This is the side plate of a tracked robot's swinging bogie. One shape should serve left and right: 4 per robot, 4,000 a year.

From the pivot, u runs outward and v up:
- Pivot bush, 8 mm outside, at 0, 0.
- Wheel axles, 6 mm sleeves, at 26, -20 and -26, -20. The second must shift 1 mm toward the pivot and 2 away from it to set the track.
- Motor shaft, 6 mm, at 79.5, -5: boss 12 x 4 high, three M3 screws on a 26 mm circle centred 5 lower, at 30°, 150° and 270° from u. The shaft is 21 long, with only 8 mm free behind the motor.
- Cross-member screws, M3, at 39 and 55, v -7.5.
- Spring post, M3, at 67, 8.5. The spring crosses from the outer side at 25.5, 13.75.
- Round stops, 5.5 mm: at 25.5, 13.75 nose up; at -22.6, -5.7 after 65° of swing.

The upper stop hits with about 1,000 N (estimate). Save weight.

Everything here lies in one plane, so a flat laser-cut plate does the job, with the bush hole reamed and the spring post's hole tapped M3. 6061-T6 holds that thread. At 4 mm the plate is as thick as the motor's boss is high, and with every hole straight through, the same plate turns over for the other side.

The motor cannot be drawn straight back, so a 6.6 mm slot runs from the boss hole to the edge at 45°. Once the boss is free, the shaft leaves through it. The inner axle has a slot 6.3 mm wide with 3 mm of travel.

The outline makes the stops. Its top edge at v 11 meets the upper one, and a tail stepped down to v -8.4 meets the lower one. With no buffer, the top edge will bruise a little. A notch between u 33 and 62.5 lets the spring cross the plate. Two windows take out about 4 g.

The part in CadQuery (millimetres):

```python
"""Bogie plate."""

import math
import cadquery as cq

M3_HOLE = 3.4
PIVOT_X = 90
PIVOT_Z = -30
NOSE_UP, SWING = 20, 65  # on the upper stop; travel to the lower stop, which lets the trailing bogie fold up a riser
PLATE_T = 4
PLATE_TOP, PLATE_LOW, PLATE_NOTCH, PLATE_NOSE = 11, -28, -2, 97
PLATE_BACK, PLATE_TAIL = -16, -36  # the tail is stepped down, and meets the lower stop at the end of the swing
WHEEL_U, WHEEL_V = 26, -20
TAKE_UP = (-1, 2)  # the inner axle is clamped in a slot, which sets the track's slack
SHAFT_SLOT_W, SHAFT_SLOT_ANGLE = 6.6, -45  # a gearmotor leaves the plate sideways through this slot
DRIVE_U, DRIVE_V = 79.5, -5
EAR_U = 67
EAR_V = 8.5
HEAD_D = 5.5  # of an M3 cap screw, and of the round stops
STOP_X = 70
STOP_Z = -18
PLATE_WINDOWS = (((7, -16), 20, 12), ((46.5, -20.5), 26, 7))  # middle, length, height
TRAY_SCREW_U = (39, 55)
TRAY_SCREW_V = -7.5
BUSH_D = 8
MOTOR_D = 33
SHAFT_OFFSET = 5
BOSS_D = 12
MOTOR_PCD = 26
MOTOR_HOLES = [(MOTOR_PCD / 2 * math.cos(a), MOTOR_PCD / 2 * math.sin(a) - SHAFT_OFFSET) for a in map(math.radians, (30, 150, 270))]
AXLE_NUT_D = 6
AXLE_NUT_HOLE, AXLE_SLOT_W = AXLE_NUT_D + 0.1, AXLE_NUT_D + 0.3
PLATE_STEP = ((STOP_X - PIVOT_X) * math.sin(math.radians(SWING - NOSE_UP))
              + (STOP_Z - PIVOT_Z) * math.cos(math.radians(SWING - NOSE_UP)) - HEAD_D / 2)  # meets the lower stop


def plate_blank():
    """A bogie plate as the laser cuts it, in u and v."""
    corners = [((PLATE_TAIL, PLATE_LOW), 8), ((PLATE_NOSE, PLATE_LOW), 17), ((PLATE_NOSE, -7), 8), ((DRIVE_U + 10, EAR_V + 1), 3),
               ((EAR_U - 4.5, EAR_V + 4.5), 4), ((EAR_U - 4.5, PLATE_NOTCH), 2), ((WHEEL_U + 7, PLATE_NOTCH), 3), ((WHEEL_U + 2, PLATE_TOP), 1),
               ((-5.5, PLATE_TOP), 1), ((PLATE_BACK, 2), 5), ((PLATE_BACK, PLATE_STEP), 2), ((PLATE_TAIL, PLATE_STEP), 8)]
    blank = (
        cq.Workplane("XY", origin=(0, 0, -PLATE_T / 2))
        .polyline([point for point, _ in corners])
        .close()
        .extrude(PLATE_T)
    )
    for (u, v), radius in corners:
        blank = blank.edges(cq.selectors.NearestToPointSelector((u, v, 0))).fillet(radius)
    for (u, v), length, height in PLATE_WINDOWS:
        window = cq.Workplane("XY").box(length, height, PLATE_T).edges("|Z").fillet(3)
        blank = blank.cut(window.translate((u, v, 0)))
    shaft_slot = (
        cq.Workplane("XY")
        .box(MOTOR_D, SHAFT_SLOT_W, PLATE_T, centered=(False, True, True))
        .rotate((0, 0, 0), (0, 0, 1), SHAFT_SLOT_ANGLE)
        .translate((DRIVE_U, DRIVE_V, 0))
    )
    return (
        blank.cut(shaft_slot)
        .pushPoints([(DRIVE_U, DRIVE_V)])
        .circle(BOSS_D / 2 + 0.15)
        .cutThruAll()
        .pushPoints([(-WHEEL_U - sum(TAKE_UP) / 2, WHEEL_V)])
        .slot2D(TAKE_UP[1] - TAKE_UP[0] + AXLE_SLOT_W, AXLE_SLOT_W)
        .cutThruAll()
    )


PLATE_M3_HOLES = [(DRIVE_U + u, DRIVE_V + v) for u, v in MOTOR_HOLES] + [(u, TRAY_SCREW_V) for u in TRAY_SCREW_U]
AXLES = [(-WHEEL_U, WHEEL_V), (WHEEL_U, WHEEL_V)]

plate = (
    plate_blank()
    .pushPoints([(0, 0)])
    .circle(BUSH_D / 2)  # H7, for the bush
    .cutThruAll()
    .pushPoints(PLATE_M3_HOLES)
    .circle(M3_HOLE / 2)
    .cutThruAll()
    .pushPoints([AXLES[1]])
    .circle(AXLE_NUT_HOLE / 2)
    .cutThruAll()
    .pushPoints([(EAR_U, EAR_V)])
    .circle(1.5)  # M3
    .cutThruAll()
)

result = plate
```
